The jaw of a rod clamp is tightened by one hand nut, which I'd like you to design. Heights are from its pressure face.

It runs on an M8 steel bolt and presses on a 15 mm washer, 1.6 mm thick, over an open slot 9.1 mm wide. It should still bridge the slot if the washer is missing. The bolt can stand up to 38 mm past the face, so it must pass right through. Its last turn of thread is pinched to an oval 8.7 mm across, to keep the nut on; on thick rods this oval lies inside the nut, 14 to 16 mm up.

Fingers give about 2.5 N·m, and the bolt pulls up to 2.1 kN. The jaw's back rises to 6 mm beside the nut, and nothing may sweep beyond a 23 mm radius. Sweat and spilled drinks; 20,000 a year, from a die-casting shop.

Thin wings on a round hub are a casting's shape, and zinc fills them well and takes chrome. The hole is drilled and tapped afterwards.

The wings span 39 mm. Fingers pressing about 32 mm apart need 2.5 / 0.032 = 78 N each. The wings are 4 mm thick with a 6 mm bead along each tip, which leaves hollow flanks for the fingers. They rise outwards from the hub, so their tips pass about 10 mm above the pressure face and clear the jaw's 6 mm back.

The thread is 11 mm long, more than a steel nut would need, because zinc is softer. Above it the bore opens to 9.2 mm and widens with draft, so the 8.7 mm oval turns freely there but cannot enter the thread. The hub is 12 mm in diameter and 20 mm high. Its foot is a 13 mm flange that bridges the 9.1 mm slot even without a washer.

The part in FreeCAD (millimetres):

```python
"""Wing nut."""

from math import asin, cos, radians, sin, sqrt, tan
import FreeCAD as App
import Part
from FreeCAD import Vector

DRAFT = 1
BOLT_D = 8
STAKE_ROOM = 9.2  # the bore in which the staked tip runs behind a nut's thread
CHAMFER = 0.5
NUT_D, NUT_H, NUT_EDGE_R, FLANGE_D, FLANGE_H = 12, 20, 1, 13, 3  # the flange bridges the jaw's slot, with or without the washer
NUT_THREAD = 11
WING_SPAN, WING_H, WING_LOW, WING_GAP = 39, 25.5, 11, 15
WING_T, WING_BEAD_D, WING_BLEND_R, WING_CORNER_R, WING_EDGE_R = 4, 6, 10, 2.5, 1.5
SLOPE = tan(radians(DRAFT))
tapped = True

root, tip = NUT_D / 4, WING_SPAN / 2
outline = [(root, FLANGE_H), (tip + 1, WING_LOW), (tip + 1, WING_H), (WING_GAP / 2, WING_H), (root, FLANGE_H)]
wing = Part.Face(Part.makePolygon([Vector(-WING_BEAD_D, y, z) for y, z in outline]))
wing = wing.extrude(Vector(2 * WING_BEAD_D, 0, 0))
corner = Vector(0, WING_GAP / 2, WING_H)
wing = wing.makeFillet(WING_CORNER_R, [e for e in wing.Edges if e.CenterOfMass.isEqual(corner, 1e-4)])

# a round bead along the tip leaves hollow flanks for the fingers
bead_r = WING_BEAD_D / 2
bead_y = tip - bead_r
blend_x = WING_T / 2 + WING_BLEND_R  # centre of the blend between flank and bead
blend_dy = sqrt((WING_BLEND_R + bead_r) ** 2 - blend_x**2)
blend_y = bead_y - blend_dy
share = bead_r / (WING_BLEND_R + bead_r)
touch_x, touch_y = blend_x * share, bead_y - blend_dy * share
half = asin(blend_dy / (WING_BLEND_R + bead_r)) / 2  # half the angle of the blend
mid_x, mid_y = blend_x - WING_BLEND_R * cos(half), blend_y + WING_BLEND_R * sin(half)
plan = Part.Wire([
    Part.LineSegment(Vector(-WING_T / 2, 0, 0), Vector(WING_T / 2, 0, 0)).toShape(),
    Part.LineSegment(Vector(WING_T / 2, 0, 0), Vector(WING_T / 2, blend_y, 0)).toShape(),
    Part.Arc(Vector(WING_T / 2, blend_y, 0), Vector(mid_x, mid_y, 0), Vector(touch_x, touch_y, 0)).toShape(),
    Part.Arc(Vector(touch_x, touch_y, 0), Vector(0, tip, 0), Vector(-touch_x, touch_y, 0)).toShape(),
    Part.Arc(Vector(-touch_x, touch_y, 0), Vector(-mid_x, mid_y, 0), Vector(-WING_T / 2, blend_y, 0)).toShape(),
    Part.LineSegment(Vector(-WING_T / 2, blend_y, 0), Vector(-WING_T / 2, 0, 0)).toShape(),
])
wing = wing.common(Part.Face(plan).extrude(Vector(0, 0, 2 * WING_H)))
# the rim of both flanks, without the straight edges across and up the wing
rim = [e for e in wing.Edges if not isinstance(e.Curve, Part.Line) or abs(e.Curve.Direction.y) > 1e-6]
wing = wing.makeFillet(WING_EDGE_R, rim)

profile = [(0, 0), (FLANGE_D / 2, 0), (FLANGE_D / 2, FLANGE_H), (NUT_D / 2, FLANGE_H + CHAMFER),
           (NUT_D / 2, NUT_H - CHAMFER), (0, NUT_H), (0, 0)]
hub = Part.Face(Part.makePolygon([Vector(x, 0, z) for x, z in profile]))
hub = hub.revolve(Vector(0, 0, 0), Vector(0, 0, 1), 360)
circles = [e for e in hub.Edges if not e.Degenerated and isinstance(e.Curve, Part.Circle)]
hub = hub.makeFillet(NUT_EDGE_R, [max(circles, key=lambda e: e.Curve.Center.z)])

bore = Part.makeCone(STAKE_ROOM / 2, STAKE_ROOM / 2 + NUT_H * SLOPE, NUT_H, Vector(0, 0, NUT_THREAD))
nut = hub.multiFuse([wing, wing.mirror(Vector(0, 0, 0), Vector(0, 1, 0))]).cut(bore)
if tapped:
    sink_r = BOLT_D / 2 + CHAMFER
    nut = nut.cut(Part.makeCylinder(BOLT_D / 2, NUT_H)).cut(Part.makeCone(sink_r, 0, sink_r))

result = nut.removeSplitter()
Part.show(result)
```
